Behind each drive wheel a hard ASA guard stands out from the mower's flank. Posts and walls rub along it as the mower passes, so it needs a soft face, the same piece for left and right.

Origin: the middle of the guard's foot, u to the rear, w outward. The guard is 108 mm long at its foot and 21 high. Its top is flat, from u = -49 to 27 and 28 wide, with edges rounded by 5 mm. Its front end leans back by 13 degrees from u = -54 at the foot. The wall is 3.2 thick, and you may sink the part into it by up to 1.2.

The tyre turns just ahead, so nothing may pass u = -60. Outward there is room to w = 30. Rubbing comes from the front, in sun and rain. Please plan for 40,000 a year.

Rubbing from the front would catch any edge that faces forward, so the bumper has none on the guard's top. It starts low on the front end, 4 mm above the foot, turns over the edge and runs back along the top to u = 16.

It is 20 mm wide, which keeps it on the flat between the top's rounded edges, about 22 apart at the front and 20.4 at u = 16. Being symmetrical about its length, one piece fits both sides of the mower.

TPU wears slowly and doesn't mark what it touches. The piece is 2.3 mm thick: 1.1 lies in a recess of the guard over 0.1 of tape, and 1.2 stands proud. The recess holds the edges, so a post can't peel them up, and the guard keeps 2 mm of wall beneath.

A two-part mould opens outward from the flank, and the front end's lean lets the piece go.

The model, in FreeCAD:

```python
"""Guard bumper."""

import math
import FreeCAD as App
import Part
from FreeCAD import Vector

Z = Vector(0, 0, 1)
BOND = 0.1  # adhesive tape under trim
GUARD = (108, 50)
GUARD_H = 21


def oblong(w, h, r, x=0, y=0):
    return [(x + a * w / 2, y + b * h / 2, r) for a, b in ((1, -1), (1, 1), (-1, 1), (-1, -1))]


def bends(points):
    """Each corner of an outline that runs anticlockwise: its place, radius, the way in and the way out."""
    spots = [Vector(x, y, 0) for x, y, r in points]
    return [(p, points[k][2], (p - spots[k - 1]).normalize(), (spots[(k + 1) % len(spots)] - p).normalize()) for k, p in enumerate(spots)]


def inset(points, by):
    """The outline moved inward."""
    moved = []
    for p, r, a, b in bends(points):
        q = p + Z.cross(a + b) * (by / (1 + a.dot(b)))
        moved.append((q.x, q.y, max(r - by, 0.3)))
    return moved


def outline(points):
    """A wire from corners (x, y, radius)."""
    ends = []
    for p, r, a, b in bends(points):
        half = a.getAngle(b) / 2
        ends.append((p - a * (r * math.tan(half)), p + (b - a).normalize() * (r / math.cos(half) - r), p + b * (r * math.tan(half))))
    edges = []
    for here, following in zip(ends, ends[1:] + ends[:1]):
        edges.append(Part.Arc(*here).toShape())
        edges.append(Part.LineSegment(here[-1], following[0]).toShape())
    return Part.Wire(edges)


def guard_form(grown, base=0.0):
    """The side guard's outside, grown all round."""
    foot = [(u, v - math.copysign(6, v) * (u > 0), r) for u, v, r in oblong(*GUARD, 8)]
    crown = oblong(76, 28, 8, -11)
    top = GUARD_H + grown
    sections = []
    for h in (base, top):
        at = [tuple(a + (b - a) * h / GUARD_H for a, b in zip(p, q)) for p, q in zip(foot, crown)]
        sections.append(outline(inset(at, -1.15 * grown)).translated(Vector(0, 0, h)))
    form = Part.makeLoft(sections, True, True)
    rim = [e for e in form.Edges if e.CenterOfMass.z > top - 0.01]
    return form.makeFillet(5 + grown, rim)


def guard_band():
    face = Part.Face(outline(oblong(78, 20, 1.5, -23)))
    return face.translated(Vector(0, 0, 4)).extrude(Vector(0, 0, 26))


bumper = guard_form(1.2)
bumper = bumper.cut(guard_form(BOND - 1.2, -1))
bumper = bumper.common(guard_band())

result = bumper
Part.show(result)
```
